- Core of an omni wheel: it separates two rows of rollers and passes the drive to them. 18 are needed yearly.
- Datum: wheel axis and mid-plane, outboard positive.
- Rollers: eight a row, axes at ±11 and 40.5 mm out; outboard row turned 22.5°. Barrels 19 mm thick, bushes 23.4 long, pins 3 × 30.
- End discs: meet this one at ±11. Each has a 3.3 mm round seat and a 3.3 × 3.8 radial slot, 4.5 deep, at radius 27.4, at 56.25° and 236.25°.
- Four 2.9 mm screws pass right through at radius 27.4, from 11.25°, 90° apart.
- Hub: 39 mm flange with its outer face at +4, then a 20 mm barrel. Two M4 screws at radius 14.5, at 0° and 180°.
- Fixed drive housing: 47 mm across, ends at −5.
- 5.5 N m peak torque.

This disc has half pockets on both faces and a stepped hollow inside, so I print it in PA12 powder rather than machine it from two sides.

Its 22 mm thickness follows from the roller axes at ±11. The pockets are 10.7 mm deep from each face, and the half-pitch stagger keeps their deepest points apart, so that about 1.9 mm of web remains where neighbours overlap.

A 49 mm hollow runs in to +4 and clears the fixed housing by 1 mm. There a 7 mm web seats on the hub's flange, centred by a 20.3 mm bore on the barrel. At peak torque each M4 screw carries 5.5 / (2 × 0.0145) = 190 N. Even if the clamp slipped and this web took it all, that is 7 MPa on the nylon.

Two 3 mm pegs grow from each face, 4 mm tall with chamfered tips, so location needs no loose dowels.

The part in build123d (millimetres):

```python
"""Middle disc."""

import math
from build123d import *

CLEAR = {3: 3.4, 4: 4.5, 5: 5.5, 6: 6.6}  # ISO 273 medium
SIDES = (-1, 1)  # inboard, outboard
EDGE = 0.5  # lead-in chamfers
WHEEL_R = 50
WHEEL_W = 50
WHEEL_AT = 210
GEAR_FACE = 200
SHAFT_COLLAR = 8
HUB_FLANGE = 6
HUB_SCREW_R = 14.5
HUB_AT = GEAR_FACE + SHAFT_COLLAR - WHEEL_AT
DISC_D = 95
DISC_BORE = 20.3
HOLLOW_D = 49
ROLLERS = 8
ROLLER_D = 19
ROW_Z = 11
POCKET_L = 24
POCKET_GAP = 1.2
ROLLER_AT = WHEEL_R - ROLLER_D / 2
ROLLER_PIN = (3, 30)  # hardened
TIE_R, TIE_COUNT, TIE_TURN = 27.4, 4, 11.25  # screws that hold the discs together
PEG_D = 3
PEG_L = 4
PEG_TURN = TIE_TURN + 45
TO_LEFT = Rot(90, 0, 0)
ROWS = {-ROW_Z: 0, ROW_Z: 180 / ROLLERS}  # place on the axis: stagger
ROLLER_SEATS = [Rot(0, 0, turn + k * 360 / ROLLERS) * Pos(ROLLER_AT, 0, z) * TO_LEFT for z, turn in ROWS.items() for k in range(ROLLERS)]


def peg(d, z0, z1, mode=Mode.ADD):
    with Locations((0, 0, (z0 + z1) / 2)):
        Cylinder(d / 2, abs(z1 - z0), mode=mode)


def hole(d, z0, z1):
    peg(d, z0, z1, Mode.SUBTRACT)


def roller_outline(length, gap=0):
    """Half of a roller's barrel, which follows the wheel's circle, with a gap round it."""
    end = math.sqrt((WHEEL_R + gap) ** 2 - (length / 2) ** 2) - ROLLER_AT
    with BuildSketch(Plane.XZ) as outline:
        with BuildLine():
            Polyline((end, -length / 2), (0, -length / 2), (0, length / 2), (end, length / 2))
            ThreePointArc((end, length / 2), (ROLLER_D / 2 + gap, 0), (end, -length / 2))
        make_face()
    return outline.sketch


def make_roller_pocket():
    """The room for a roller and its pin, open toward the rim."""
    half = roller_outline(POCKET_L, POCKET_GAP)
    with BuildPart() as pocket:
        revolve(Rot(0, 0, 90) * half, Axis.Z, 180)
        for side in SIDES:
            extrude(Rot(0, 0, side * 90) * half, amount=ROLLER_D, dir=(1, 0, 0))
        peg(ROLLER_PIN[0], -ROLLER_PIN[1] / 2 - 0.3, ROLLER_PIN[1] / 2 + 0.3)
    return pocket.part


def wheel_disc(z0, z1, pocket):
    """The features that the three discs share: half pockets for the rollers and their pins, and the hollow for hub and gearhead."""
    peg(DISC_D, z0, z1)
    hole(DISC_BORE, z0, z1)
    hole(HOLLOW_D, -WHEEL_W / 2, HUB_AT + HUB_FLANGE)
    with Locations(*[seat for seat in ROLLER_SEATS if z0 - 1 < seat.position.Z < z1 + 1]):
        add(pocket, mode=Mode.SUBTRACT)
    with PolarLocations(HUB_SCREW_R, 2):
        hole(CLEAR[4], z0, z1)


pocket = make_roller_pocket()
with BuildPart() as disc:
    wheel_disc(-ROW_Z, ROW_Z, pocket)
    chamfer([edge for edge in disc.edges().filter_by(GeomType.CIRCLE) if abs(edge.radius - DISC_BORE / 2) < 0.01], EDGE)
    with PolarLocations(TIE_R, TIE_COUNT, TIE_TURN):
        Hole(1.6)
    with PolarLocations(TIE_R, 2, PEG_TURN):
        peg(PEG_D, -ROW_Z - PEG_L, ROW_Z + PEG_L)
    chamfer(disc.edges().group_by(Axis.Z)[0] + disc.edges().group_by(Axis.Z)[-1], EDGE)

result = disc.part
```
